Where the signal lead leaves a motor, this nut squeezes a rubber seal onto the cable. Yearly need: 100,000.

What it meets, in mm along the cable from the end of the neck:

- Neck: plastic, male thread M10 x 0.75, 5.3 long up to its end, bore 6.7.
- Seal: a rubber sleeve 8.4 across, 6.2 inside and 5.0 long when free, on the neck's end; it should be pressed to 4.2.
- Cable: 6.2 across, rubber jacket.
- A neighbouring box leaves a radius of 7.5 free round the axis.

Fitters start it by hand and finish with an 11 mm spanner. Jackets vary, so leave some travel for taking up. Oil splash outside, near 100 °C, and it must not feed a fire.

The loads are a fitter's hand and a little rubber, so flame-retardant PA6 will do. The thread is moulded on a core that unscrews.

The nut is 9.6 mm long. When set, it covers 4.0 mm of the neck, with 3.6 mm of thread engaged, nearly five turns. Its end wall is 1.4 mm thick, which leaves 4.2 mm for the seal. The thread runs to 5.5 mm, so the nut would stop on the neck 1.5 mm further on. The rubber ends the travel sooner: the seal holds 126 mm³, and at that stop only 72 mm³ would be left round a 6.2 mm jacket. It fills its room after about 0.2 mm on that jacket, and about 0.5 mm on one of 5.8 mm. That is enough to close on a thinner jacket, but the fitter must stop when the rubber turns hard, and not force the nut down to the neck.

Beyond the thread, the bore narrows to 8.6 mm and holds the seal in, so that it presses inwards on the jacket. The cable's hole is 6.6 mm.

Outside, the first 5.2 mm is 12.6 mm across and fluted for the fingers. The end is a hexagon of 10.9 mm for the spanner, with its corners cut to 12 mm; the wall over the seal is still 1.1 mm.

The part in FreeCAD (millimetres):

```python
"""Gland nut. z = 0 at its mouth, 4.0 behind the neck's end when set; the cable leaves towards +Z."""

import math

import FreeCAD as App
import Part
from FreeCAD import Vector

RIB_DRAFT = 0.6
GLAND_D = 10
GLAND_BORE = 6.6
NUT_MOUTH, NUT_THREAD, NUT_ROOM_D = 0.4, 5.5, 8.6  # the thread ends 1.5 beyond the neck's end when the nut is set; the rubber fills its room before the nut stops there
NUT_D = 12.6
NUT_RIBS = 36
NUT_RIBBED = 5.2
NUT_NECK = 0.8
NUT_L = 9.6
NUT_WALL = 1.4
NUT_AF, NUT_CORNERS, NUT_CHAMFER = 10.9, 12, 0.8  # for an 11 mm spanner
ORIGIN, Z = Vector(0, 0, 0), Vector(0, 0, 1)


def revolved(*points):
    """A round piece, from half of its section revolved about Z: (diameter, z)."""
    corners = [Vector(d / 2, 0, z) for d, z in points]
    return Part.Face(Part.makePolygon(corners + corners[:1])).revolve(ORIGIN, Z, 360)


def around(shape, count):
    """Copies of a shape, evenly spaced about Z."""
    return [shape.rotated(ORIGIN, Z, i * 360 / count) for i in range(count)]


hexagon, floor = NUT_RIBBED + NUT_NECK, NUT_L - NUT_WALL
slope = math.tan(math.radians(RIB_DRAFT))

# the grooves widen upwards as the ribs draw in
inset = NUT_RIBBED * slope
ribbed = Part.makeCone(NUT_D / 2, NUT_D / 2 - inset, NUT_RIBBED)
groove = Part.makeCone(0.22, 0.22 + inset, NUT_RIBBED, Vector(NUT_D / 2, 0, 0))
ribbed = ribbed.cut(around(groove, NUT_RIBS))

neck = Part.makeCylinder(NUT_CORNERS / 2, hexagon)

# the spanner's flats, leaning inwards by the draft
height = NUT_L - hexagon
head = Part.makeCone(NUT_CORNERS / 2, NUT_CORNERS / 2 - height * slope, height, Vector(0, 0, hexagon))
flat = Part.makeBox(3, NUT_D, height + 2, Vector(NUT_AF / 2, -NUT_D / 2, hexagon - 1))
flat.rotate(Vector(NUT_AF / 2, 0, hexagon), Vector(0, 1, 0), -RIB_DRAFT)
head = head.cut(around(flat, 6))

nut = neck.fuse([ribbed, head]).removeSplitter()
nut = nut.cut(revolved((NUT_CORNERS - 2 * NUT_CHAMFER, NUT_L), (NUT_D, NUT_L), (NUT_D, NUT_L - NUT_CHAMFER - (NUT_D - NUT_CORNERS) / 2)))
nut = nut.cut(revolved((0, 0), (GLAND_D + 2 * NUT_MOUTH, 0), (GLAND_D, NUT_MOUTH), (GLAND_D, NUT_THREAD), (NUT_ROOM_D, NUT_THREAD),
                       (NUT_ROOM_D - 0.2, floor), (GLAND_BORE + 0.1, floor), (GLAND_BORE, NUT_L), (0, NUT_L)))

result = nut.removeSplitter()
Part.show(result)
```
